Please design the lever that turns a servo's rotation into the closing of two gripper fingers.

It sits on a 22 mm horn with M2 threads on a 16 mm circle, 90° apart; the horn's centre should stay reachable. Two links, 22 mm between pivots and 6.6 mm wide at your end, lie on its front face. Each turns on a 3 mm bush held by an M2 screw, which enters your part by 2.2 mm. The fingers' pivots slide on a line through the servo axis, on opposite sides, between 13.8 and 31 mm from it. They are 5 mm pins, which reach back beside your part to 0.3 mm from the horn's face. Walls stand 14.6 mm from the axis, and there are 3 mm between the horn and the links.

The servo stalls at 1.5 N m. Keep well off dead centre at both ends of travel. It works indoors, 500 a year.

The pivot radius comes first. At 11 mm the crank is still 29° from dead centre with the fingers fully open; at 10 mm it would be 21°. A larger radius soon meets the walls: 11 mm plus half the link's 6.6 mm width sweeps 14.3 mm, which leaves 0.3 mm.

The pivots' M2 threads are short and heavily loaded, so the part is aluminium: 3 mm 5052 sheet, laser-cut, drilled and tapped in a jig, then anodised black. Lobes of 3 mm radius leave 2 mm of metal round each thread.

The hub is 22 mm across, like the horn. That leaves 13.8 − 2.5 − 11 = 0.3 mm to the fingers' pins at their nearest. Two M2 screws on the 16 mm circle fix it and carry 1.5 / (2 × 0.008) = 94 N each at stall. They are turned 30° from the line of the pivots, 5.7 mm from the nearer one, so a 4 mm head clears the link's end by 0.4 mm. With the fingers' pivots at 13.8 mm the link lies across the hub, and its straight edge passes the head by 0.2 mm. A 6 mm bore keeps the horn's centre reachable.

The part in CadQuery (millimetres):

```python
"""Crank."""

import math
import cadquery as cq

CLEAR = {2: 2.4, 2.5: 2.9, 3: 3.4}  # clearance holes, ISO 273 medium
HORN_CIRCLE = 16  # Dynamixel AX-12A
HORN_ACCESS = 6
CRANK_R, CRANK_D, CRANK_T, LOBE_R, CRANK_TURN = 11, 22, 3, 3, -60  # CRANK_TURN: from the pivots to the horn's centre mark


def polar(radius, angle):
    return radius * math.cos(math.radians(angle)), radius * math.sin(math.radians(angle))


def circle_of(radius, count, start=0):
    return [polar(radius, start + k * 360 / count) for k in range(count)]


CRANK_HOLES, CRANK_PINS = circle_of(HORN_CIRCLE / 2, 2, CRANK_TURN + 90), circle_of(CRANK_R, 2)

flank = math.degrees(math.acos((CRANK_D / 2 - LOBE_R) / CRANK_R))  # where the straight flanks leave hub and lobe
(a, b), (c, d) = polar(CRANK_D / 2, flank), polar(LOBE_R, flank)
crank = (
    cq.Workplane("XY")
    .moveTo(a, -b)
    .lineTo(CRANK_R + c, -d)
    .threePointArc((CRANK_R + LOBE_R, 0), (CRANK_R + c, d))
    .lineTo(a, b)
    .threePointArc((0, CRANK_D / 2), (-a, b))
    .lineTo(-CRANK_R - c, d)
    .threePointArc((-CRANK_R - LOBE_R, 0), (-CRANK_R - c, -d))
    .lineTo(-a, -b)
    .threePointArc((0, -CRANK_D / 2), (a, -b))
    .close()
    .extrude(CRANK_T)
    .faces(">Z")
    .workplane(origin=(0, 0, CRANK_T))
    .hole(HORN_ACCESS)
    .pushPoints(CRANK_HOLES)
    .hole(CLEAR[2])
    .pushPoints(CRANK_PINS)
    .hole(2)  # M2
)

result = crank
```
